- Shields a strain-gauge beam from draughts, warmth and electrical noise, and holds the stop that limits its lift.
- Datum: weighing post's axis on top of the cell plate; x right, y rearward, z up, mm.
- Beam: 15 wide, y −8 to 90, top at z 25. It rises 0.6 before it meets the stop, an M3 screw at y 12. In a 10 N lift the stop takes about 6 N.
- The beam's cable reaches x −22 and leaves toward the front.
- The post, 10 across, rises at the datum and must stay free.
- Plate: earthed, with M3 threads at (±34, 37); it ends at y 92. An earth nut begins at x 44, y 64.
- A warm power board begins at y 96.
- Nothing overhead hangs below z 42.
- 3,000 a year.

A cover that screens, earths and takes a stop's force wants to be metal, and its shape is only flat faces. I cut it by laser from 1 mm galvanised steel and bend it to a hat, without a press tool.

The hat is 52 mm wide, which leaves room for the cable beside the beam. Its roof lies 2 mm above the beam, more than the 0.6 mm of lift. The post passes a 14 mm hole with 2 mm to spare.

A second hole, 4.2 mm across, takes a pressed-in M3 nut for the stop screw. The roof is stiff enough for it: 6 N on a 50 mm span, 50 wide, gives 6 × 50³ / (48 × 210,000 × 4.2) = 0.02 mm, little against a 0.6 mm gap.

Two flanges, 14 mm wide, are screwed to the plate and earth the guard. The front stays open for the cable. At the rear a flap comes down to 1 mm above the plate and keeps the power board's warm air off the gauges.

The part in build123d (millimetres):

```python
"""Cell guard. An earthed hat section over the beam, whose roof carries the stop against lifting; a flap shuts it toward the warm power board.

The origin lies on top of the plate, midway between the two flange screws and 37 behind the post's axis."""

import math
from build123d import *

DRAFT = 1
CLEAR_D = 3.4
PAN_Y = 172
STANDOFF_D = 4.2
BEAM_H = 22
FOOT_H = 3
STOP_Y = 12
ROOF_GAP = 2
GUARD_Y, GUARD_T, GUARD_FLANGE, GUARD_SCREW, GUARD_FLAP = 209, 1, 14, 34, 47
GUARD_HOLES = [(0, 14), (STOP_Y, STANDOFF_D)]  # for the post, and for the lift stop's nut
GUARD = (52, 106, FOOT_H + BEAM_H + ROOF_GAP + GUARD_T)
CUT, KEEP = Mode.SUBTRACT, Mode.INTERSECT


def lean(height, angle=DRAFT):
    return height * math.tan(math.radians(angle))


def pegs(places, d, z0, z1, draft=DRAFT):
    """Upright cones, d across at z1 and widening toward z0."""
    r, high = d / 2, abs(z1 - z0)
    seats = [Plane((x, y, z0), z_dir=(0, 0, z1 - z0)) for x, y in places]
    return [Solid.make_cone(r + lean(high, draft), r, high, s) if draft else Solid.make_cylinder(r, high, s) for s in seats]


width, length, height = GUARD
a, b = width / 2, width / 2 + GUARD_FLANGE
with BuildPart() as p:
    with BuildSketch(Plane.XZ) as s:
        half = [(b, 0), (b, GUARD_T), (a, GUARD_T), (a, height), (-a, height), (-a, GUARD_T), (-b, GUARD_T), (-b, 0)]
        Polygon(*half, (GUARD_T - a, 0), (GUARD_T - a, height - GUARD_T), (a - GUARD_T, height - GUARD_T), (a - GUARD_T, 0), align=None)
        for level, r in ((0, 2), (GUARD_T, 1), (height - GUARD_T, 1), (height, 2)):
            fillet([v for v in s.vertices() if abs(v.Y - level) < 0.01 and a - GUARD_T - 0.01 < abs(v.X) < a + 0.01], r * GUARD_T)
    extrude(amount=length / 2, both=True)
    with BuildSketch(Plane.YZ):
        RectangleRounded(length + 4 * GUARD_T, 2 * height, 2 * GUARD_T)
        RectangleRounded(length + 2 * GUARD_T, 2 * (height - GUARD_T), GUARD_T, mode=CUT)
        with Locations((0, GUARD_T)):
            Rectangle(length, height, align=Align.MIN, mode=KEEP)
    extrude(amount=GUARD_FLAP / 2, both=True)
    for y, d in GUARD_HOLES:
        add(pegs([(0, PAN_Y + y - GUARD_Y)], d, 0, height, 0), mode=CUT)
    with GridLocations(2 * GUARD_SCREW, 0, 2, 1):
        Cylinder(CLEAR_D / 2, 2 * GUARD_T, mode=CUT)

result = p.part
```
